A floor track for a transfer cart lies in a steel channel, back down, 155 mm wide and 65 mm high outside with 5 mm walls, and each end must be closed so that grout stays out when the track is set in its pit. A rail stands inside, runs right to the channel's sawn end and finishes level with the channel's top edges, which are flush with the workshop floor; nothing may stand above that level. The closure carries no working load, sits indoors among dust and scale, and 24 are needed a year.

The rail runs to the very end of the channel, so a plate fitted inside would need a cut-out round it. I put the plate over the sawn end instead. It then has the channel's outside outline, 155 x 65, and needs no cutting beyond one saw length of flat bar.

Its top edge comes level with the floor. It is 5 thick, like the channel's walls, so both sides of the weld heat alike. S235 suits a welded part without load. The sawn edges are tumbled before the plate is welded on and painted with the track.

The model, in CadQuery:

```python
"""Guide channel end."""

import cadquery as cq

RAIL_H = 60
CHANNEL_T = 5
CHANNEL_H = RAIL_H + CHANNEL_T
GUIDE_CHANNEL_W = 155

length = GUIDE_CHANNEL_W
w = CHANNEL_T
h = CHANNEL_H

result = cq.Workplane("XY").box(length, w, h)
```
